Between a robot's wrist housing and its last reducer, a holder must support a spinning gear stub, 500 a year. From the housing's end face, which has a 64 mm seat 5 mm deep and eight M3 threads on a 74 mm circle, two 10 x 26 x 8 bearings lie 37 to 21 mm inward, the gear's 24 mm hub ends 41 mm inward, and the reducer's flange sits 7 mm outward, its 64 mm body reaching 3 mm back. The housing is 41 mm wide inside up to 33 mm inward and opens to 58 mm at 19 mm; the stub's 37 mm flange turns from 4 mm inward to 3 mm outward. Fork cheeks 86 mm apart pass outside, a gauge must find the zero position on the rim, and 34 N m passes through, in fluid grease.

Bearings, reducer and housing must share one axis, so a single turned piece in 6061 does all three jobs. Spigot, bearing seat and circlip groove are cut in one chucking.

The nose is 36 mm across where the housing is narrow, which leaves 2.5 mm all round, and widens to 50 mm behind. It ends 40 mm inward, 1 mm from the gear's hub. The bearings sit between a shoulder of 22 mm bore and a circlip. Further out, a 40 mm bore clears the stub's flange by 1.5 mm.

A 63.97 mm spigot centres the piece in the housing, and a 64 mm recess takes the reducer's body. The 7 mm rim between them has eight 3.6 mm holes, so the reducer's own screws clamp it and friction carries the 34 N m. The rim is 82 mm across, 2 mm clear of each cheek. A small conical notch in it receives the gauge. Paint protects the rim outside.

The model, in CadQuery:

```python
"""Stub carrier. Z points outward from the nose's inner end; the housing's end face lies at z = 40."""

import cadquery as cq

FLANGE_X = 115
LEAD_IN = 0.5
PILOT_PLAY = 0.03
CLEARANCE = {3: 3.4, 4: 4.5, 5: 5.5, 6: 6.6, 8: 9, 10: 11, 16: 18}
R6_BODY_D = 64
R6_FLANGE = (21, 26)
R6_BOLT_CIRCLE, R6_BOLT_COUNT, R6_BOLT_START = 74, 8, 22.5
SWING_NOSE_D = 82
CARRIER_T = 7
MITRE_BACK = 34
B6000 = (10, 26, 8)
CARTRIDGE_Y = (31, 56)

A6_FACE_X = FLANGE_X - 11
A6_SEAT_X = A6_FACE_X - R6_FLANGE[1]
CARRIER_H = A6_SEAT_X - CARTRIDGE_Y[0]

seat = MITRE_BACK - CARTRIDGE_Y[0]
bearing_end = seat + 2 * B6000[2]
bearing_r = B6000[1] / 2
groove_r, groove_width = 27.2 / 2, 1.3  # groove DIN 472
flange_z = CARRIER_H - CARRIER_T
pilot_z = flange_z - 4
pilot_r = (R6_BODY_D - PILOT_PLAY) / 2
nose_r = SWING_NOSE_D / 2
body_r = R6_BODY_D / 2
body_z = CARRIER_H - 3.5
c = LEAD_IN

outside = [
    (18 - c, 0), (18, c), (18, 27),
    (25 - c, 27), (25, 27 + c), (25, pilot_z),
    (pilot_r - c, pilot_z), (pilot_r, pilot_z + c), (pilot_r, flange_z),
    (nose_r - c, flange_z), (nose_r, flange_z + c),
    (nose_r, CARRIER_H - c), (nose_r - c, CARRIER_H),
]
inside = [
    (bearing_r + c, 0), (bearing_r, c),
    (bearing_r, seat - groove_width), (groove_r, seat - groove_width),
    (groove_r, seat), (bearing_r, seat), (bearing_r, bearing_end),
    (11 + c, bearing_end), (11, bearing_end + c), (11, 31 - c), (11 + c, 31),
    (20, 31), (20, body_z - c), (20 + c, body_z),
    (body_r, body_z), (body_r, CARRIER_H - c), (body_r + c, CARRIER_H),
]

carrier = (
    cq.Workplane("XZ")
    .polyline(outside + inside[::-1])
    .close()
    .revolve(360, (0, 0, 0), (0, 1, 0))
)

carrier = (
    carrier.copyWorkplane(cq.Workplane("XY", origin=(0, 0, CARRIER_H)))
    .polarArray(R6_BOLT_CIRCLE / 2, R6_BOLT_START, 360, R6_BOLT_COUNT)
    .hole(CLEARANCE[3] + 0.2, CARRIER_T)
)

# at the last axis's zero a gauge drops into this notch and into one on the robot's tool flange
notch = cq.Solid.makeCone(
    1.5, 0, 1.5,
    pnt=cq.Vector(0, -nose_r, CARRIER_H - CARRIER_T / 2),
    dir=cq.Vector(0, 1, 0),
)
result = carrier.cut(cq.Workplane(obj=notch))
```
